A camera gimbal has two round cups facing outward, left and right, each needing a lid. One design should serve both; 100,000 a year. Measure from the cup's mouth, inward negative.
- Cup: 13.1 mm bore, 15.5 mm outside. A notch in its wall, 1.8 mm wide and 2.1 mm deep from the mouth, lets the leads out sideways, 45° round from the screw.
- Right cup: a 13 mm motor whose back is at -0.7. It has two M1.6 threaded holes, 4 mm either side of the centre, on the line toward the screw. The lid must hold the motor in and stop its case turning under 3 mN m.
- Left cup: a brass sleeve with a 9.4 mm flange and a 6.4 mm bore, its outer face at -2.5. It must not work out, and a thin camera cable, 0.6 mm, leaves through its middle and then the notch.
- One 1.4 mm screw, 10.2 mm from the centre, goes into a boss level with the mouth.

Motor and sleeve want different things, yet two pegs do both jobs. They stand 4 mm either side of the centre, are 1.2 mm thick and reach 2.4 mm in. On the right they enter the motor's threaded holes and take its reaction: 3 mN m over 8 mm is under 0.4 N a peg. On the left the same pegs end 0.1 mm from the sleeve's flange and keep it in, while the cable passes between them.

A ring 0.7 mm deep centres the cap in the bore with 0.03 mm of play on each side and bears on the motor's back. Beneath it 1.4 mm of the notch stays open, enough for the 0.6 mm cable. The flange is as wide as the cheek, and a 1 mm ear carries the single screw. The middle of the outer face is raised to 1.8 mm.

PC-ABS in a plain two-part mould does it, parted at the flange. One shape for both sides halves the tooling.

CAD program (CadQuery, mm):

```python
"""Cheek cap."""

import cadquery as cq

THIN = 1.0
SMALL_CLEAR = 1.6
BOND = 0.1
CHEEK_D = 15.5
GIMBAL_MOTOR_D = 13
GIMBAL_HOLES = 4
CAP_SCREW, CAP_EAR = 10.2, 3.8
CUP_D = GIMBAL_MOTOR_D + BOND

CAP_PEG = 2.4  # the caps' pegs clock the tilt motor by its tapped holes, and keep the sleeve in

r, spigot = CHEEK_D / 2, CUP_D / 2 - 0.03
cap = (
    cq.Workplane("XZ")
    .polyline([(0, 0.5), (2.2, 0.5), (2.2, 0), (spigot - 1.1, 0), (spigot - 1.1, -0.7), (spigot, -0.7), (spigot, 0), (r, 0),
               (r - 0.03, 1.1), (3.4, 1.2), (3.2, 1.8), (0, 1.8)])
    .close()
    .revolve(360, (0, 0, 0), (0, 1, 0))
    .edges(">Z").fillet(0.3)
    .edges(cq.selectors.RadiusNthSelector(-2)).fillet(0.3)
)

ear = (
    cq.Workplane("XY", origin=(0, r - 1, 0))
    .box(CAP_EAR, CAP_SCREW + CAP_EAR / 2 - (r - 1), THIN, centered=(True, False, False))
    .edges("|Z and >Y").fillet(1.8)
)
screw_hole = cq.Workplane("XY", origin=(0, CAP_SCREW, 0)).circle(SMALL_CLEAR / 2).extrude(THIN)

pegs = (
    cq.Workplane("XY", origin=(0, 0, 0.3))
    .pushPoints([(0, GIMBAL_HOLES), (0, -GIMBAL_HOLES)])
    .circle(0.6)
    .extrude(-(0.3 + CAP_PEG))
    .faces("<Z").edges().chamfer(0.2)
)

result = cap.union(ear).cut(screw_hole).union(pegs)
```
